- Limits a micro servo's output shaft to 95 degrees either side of neutral, at a stall torque of 0.49 N m
- Datum: the plate's underside on the shaft's axis, mm
- Shaft: hexagon 3.2 across flats with rounded corners; the corner that points to neutral is cut back to 1.55 from the axis; the hexagon ends at z = 2.0
- Stops: two faces in a nylon cover, parallel to the 95-degree lines and 1.5 beyond them, from radius 4.03 to 5.05, z = 0.2 to 2.2
- The nylon should see no more than 80 MPa
- Between the stops, on the side of neutral, the cover is open to radius 5.05 at that height; elsewhere to radius 4.03
- A bearing starts at z = 2.1
- Must not be possible to fit at a wrong angle
- 50,000 a year

The nylon decides the thickness. A finger that reaches 4.95 touches the stop over about 1.0 mm of radius, at a mean lever of 4.2, so stall presses with 116 N. At 2.0 thick the contact is 1.8 high and sees 66 MPa. A 1 mm plate would have 0.8 and see nearly 150.

The outline is flat and of one thickness, so it is pierced and blanked from 16MnCr5 strip. The finger's sides are then shaved, since a blanked edge is square over only about a third of its thickness, and on that band alone the nylon would see nearly 180 MPa. The finger is 3.0 wide with parallel sides, to meet both faces flat on at 95 degrees. Its end clears the track by 0.1. The disc is 7.6 across, which turns freely inside the 4.03 radius. Radii of 0.25 at the finger's foot end before the stop faces begin.

The hole follows the hexagon with 0.04 of play, including the cut corner, so the plate goes on at one angle only.

The part in CadQuery (millimetres):

```python
"""Stop plate. Keyed on the shaft's hexagon, with its finger toward neutral, which is +x; the finger meets the cover's stops flat on."""

import math

import cadquery as cq

MODULE = 0.3  # of the output wheel, which lies under the plate; the finger reaches as far as its teeth
WHEEL_SHIFT = -0.5
WHEEL_TEETH = 32
WHEEL_D = MODULE * (WHEEL_TEETH + 2 + 2 * WHEEL_SHIFT)
HEX_AF = 3.2
HEX_CORNER_R = 0.4
HEX_KEY = 1.55
STOP_D = 7.6
STOP_T = 2.0
FINGER_W = 3.0
FINGER_R = 0.25
STOP_PLAY = 0.04


def hexagon(height, play=0.0, keyed=True):
    """The section that carries wheel and stop plate, with round corners; the one toward +x may be cut back as a key."""
    corner_r = (HEX_AF + play) / math.sqrt(3)
    corners = [
        (corner_r * math.cos(math.radians(a)), corner_r * math.sin(math.radians(a)))
        for a in range(0, 360, 60)
    ]
    section = (
        cq.Workplane("XY")
        .polyline(corners)
        .close()
        .extrude(height)
        .edges("|Z")
        .fillet(HEX_CORNER_R)
    )
    if keyed:
        key = cq.Workplane("XY").box(HEX_AF, HEX_AF, height, centered=(False, True, False))
        section = section.cut(key.translate((HEX_KEY + play / 2, 0, 0)))
    return section


finger_x = math.sqrt((WHEEL_D / 2) ** 2 - (FINGER_W / 2) ** 2)
finger = (
    cq.Workplane("XY")
    .moveTo(0, -FINGER_W / 2)
    .lineTo(finger_x, -FINGER_W / 2)
    .threePointArc((WHEEL_D / 2, 0), (finger_x, FINGER_W / 2))
    .lineTo(0, FINGER_W / 2)
    .close()
    .extrude(STOP_T)
)

plate = (
    cq.Workplane("XY")
    .circle(STOP_D / 2)
    .extrude(STOP_T)
    .union(finger)
    .edges("|Z")
    .edges(cq.selectors.BoxSelector((0, -STOP_D / 2, 0), (STOP_D / 2, STOP_D / 2, STOP_T)))
    .fillet(FINGER_R)
    .cut(hexagon(STOP_T, STOP_PLAY))
)

result = plate
```
